This part roofs the trunk of a small humanoid robot and ties its side plates, whose inner faces are 118 mm apart and take M3 screws at y -8, 22 and 56, 9 mm below its underside. With x from the centre line to the robot's left and y rearward from the hip axis, it carries the neck's M3 feet at x ±10, y -21.8 and 43.8; a circuit board at x ±38, y 42 and 66; a 6 mm switch bush at x -47, y 78.5; and beneath it, on M4 rubber mounts at x ±24, y -4.5 and 55.5, a 250 g computer whose warm air must rise past. The chest plate's inner face is at y -26 and the back plate's at y 84, where two 4 mm USB leads come up at x -20 and 38; the robot falls often, and four decks are needed a year.

One sheet can join both walls and carry everything else. I use 2 mm 5052-H32, laser-cut, folded to an upside-down U and anodised; it takes the 2 mm inside bends.

The skirts are 14 mm deep and 80 mm long, and measure 118 mm over their outsides. M3 would find only four turns of thread in 2 mm sheet, so the skirt and neck holes are 4.2 mm for clinch nuts, and the board's standoffs press into the same size.

A front tongue, 37 mm wide, reaches under the neck's front foot and stops 0.4 mm short of the chest plate. At y -21.8 the two front neck nuts would sit 3.8 mm from its edge, and an M3 clinch nut needs 4.8 mm, or the edge bulges and the nut holds poorly. I therefore put them at y -20.8, and ask the neck's designer to move their mates in its front foot 1 mm rearward too; until then the foot's screws miss these nuts. A rear tongue, 106 mm wide, runs to y 84, so the back plate bears on its edge in a backward fall.

Three vents, one 38 by 28 mm and two 40 by 18 mm, let the heat out. Two notches, 7 mm wide, are open to the rear, so a USB lead drops in with its plug on. The one at x -20 is 14 mm deep. At x 38 a notch so deep would end 4 mm from the centre of the standoff at y 66, which needs 6 mm to hold in the sheet; that notch is 12 mm deep, and leaves the 6 mm.

The model, in OpenSCAD:

```openscad
// Shoulder deck, modelled upside down: its underside lies on z = 0 and its skirts rise from it.
// x runs to the back from the hip axis, and y to the robot's left from the centre line.

$fn = 96;

SHOULDER_X = 89;
PAN_Y = -2;
SHEET = 2;
CLEAR_M4 = 4.5;
CLINCH_HOLE = 4.2;
ROOM = 0.4;  // between the front tongue and the chest plate
MARGIN = 4;  // by which the rear tongue overlaps the deck
SMALL_FLANGE = 14.5;
SMALL_FACE = 20.5;
FRONT = -26;
BACK = 84;
SHOULDER_REACH = 24;  // from the pitch horn to the roll axis
SHOULDER_SERVO_X = SHOULDER_X - SHOULDER_REACH - SMALL_FACE;
SIDE_X = SHOULDER_SERVO_X + SMALL_FLANGE;  // inside of the side plates
DECK_FRONT = -16;
DECK_BACK = 64;
DECK_SKIRT = 14;
DECK_BOLT_DROP = 9;
DECK_BOLTS_Y = [-8, 22, 56];
DECK_VENTS = [[-8, 30, -14, 14], [-6, 34, -50, -32], [-6, 34, 32, 50]];  // the computer's warm air rises here
DECK_TAIL = 53;  // half the edge that the back plate bears on
DECK_NOTCHES = [[7, 14], [7, 12]];  // wide and deep, for the USB leads of the bus and the camera; the camera's ends 6 from a standoff's centre
SWITCH_HOLE = 6.2;
SERVO_SWITCH = [-47, BACK - 5.5];  // upright on the deck, where the back plate guards it in a fall
PC_Y = 25.5;
PC_BOLTS = [for (x = [-24, 24], y = [-30, 30]) [x, PC_Y + y]];
PC_PORTS_X = [-20, 38];  // bus and camera
BUS_BOARD_Y = 54;
BUS_BOARD_BOLTS = [for (x = [-38, 38], y = [-12, 12]) [x, y]];
STAND_WIDE = 37;
STAND_FROM = -10;
STAND_TO = 36;
STAND_BOLT = 7.8;
STAND_FRONT_BOLT = 6.8;  // nearer the neck's wall, so that the front clinch nuts sit 4.8 from the tongue's edge
STAND_BOLT_X = 10;
eps = 0.1;

STAND_TAPS = [for (x = [-STAND_BOLT_X, STAND_BOLT_X],
                   y = [STAND_FROM - SHEET - STAND_FRONT_BOLT, STAND_TO + SHEET + STAND_BOLT])
              [x, PAN_Y + y]];
BUS_BOARD_TAPS = [for (p = BUS_BOARD_BOLTS) [p.x, BUS_BOARD_Y + p.y]];

function turned(points) = [for (p = points) [p.y, p.x]];

// A rectangle between its limits.
module area(x0, x1, y0, y1, corner = 0) {
    if (corner > 0)
        hull()
            for (x = [x0 + corner, x1 - corner], y = [y0 + corner, y1 - corner])
                translate([x, y]) circle(corner);
    else
        translate([x0, y0]) square([x1 - x0, y1 - y0]);
}

// A rectangle whose two corners at y1 are rounded.
module tab(x0, x1, y0, y1, corner = 2) {
    hull() {
        area(x0, x1, y0, y1 - corner);
        for (x = [x0 + corner, x1 - corner])
            translate([x, y1 - corner]) circle(corner);
    }
}

module holes(points, d) {
    for (p = points)
        translate(p) circle(d = d);
}

module slot(long, wide) {
    hull()
        for (side = [-1, 1])
            translate([side * (long - wide) / 2, 0]) circle(d = wide);
}

// A U along x: the inside of its base lies on z = 0, and its legs rise at y = +-inside / 2.
module channel(inside, t, x0, x1, height) {
    flat = inside / 2 - t;
    intersection() {
        // a folded tube, which the outline of the legs cuts open
        translate([x0 - 1, 0, 0])
            rotate([90, 0, 90])
                linear_extrude(x1 - x0 + 2)
                    difference() {
                        offset(r = 2 * t) area(-flat, flat, t, 2 * height);
                        offset(r = t) area(-flat, flat, t, 2 * height);
                    }
        rotate([90, 0, 0])
            linear_extrude(inside + 2 * t + 2, center = true)
                tab(x0, x1, -t - 1, height);
    }
}

module base_holes() {
    holes(turned(concat(STAND_TAPS, BUS_BOARD_TAPS)), CLINCH_HOLE);
    holes(turned(PC_BOLTS), CLEAR_M4);
    holes(turned([SERVO_SWITCH]), SWITCH_HOLE);
    for (vent = DECK_VENTS)
        area(vent[0], vent[1], vent[2], vent[3], 5);
    for (port = [0, 1])
        translate([BACK, PC_PORTS_X[port]])
            slot(2 * DECK_NOTCHES[port][1], DECK_NOTCHES[port][0]);
}

module tongues() {
    area(FRONT + ROOM, 0, -STAND_WIDE / 2, STAND_WIDE / 2, 2);
    area(DECK_BACK - MARGIN, BACK, -DECK_TAIL, DECK_TAIL, 2);
}

difference() {
    union() {
        channel(2 * (SIDE_X - SHEET), SHEET, DECK_FRONT, DECK_BACK, DECK_SKIRT);
        translate([0, 0, -SHEET])
            linear_extrude(SHEET) tongues();
    }
    translate([0, 0, -SHEET - eps])
        linear_extrude(SHEET + 2 * eps) base_holes();
    // bolts through both skirts
    rotate([90, 0, 0])
        linear_extrude(2 * SIDE_X + 2, center = true)
            holes([for (y = DECK_BOLTS_Y) [y, DECK_BOLT_DROP]], CLINCH_HOLE);
}
```
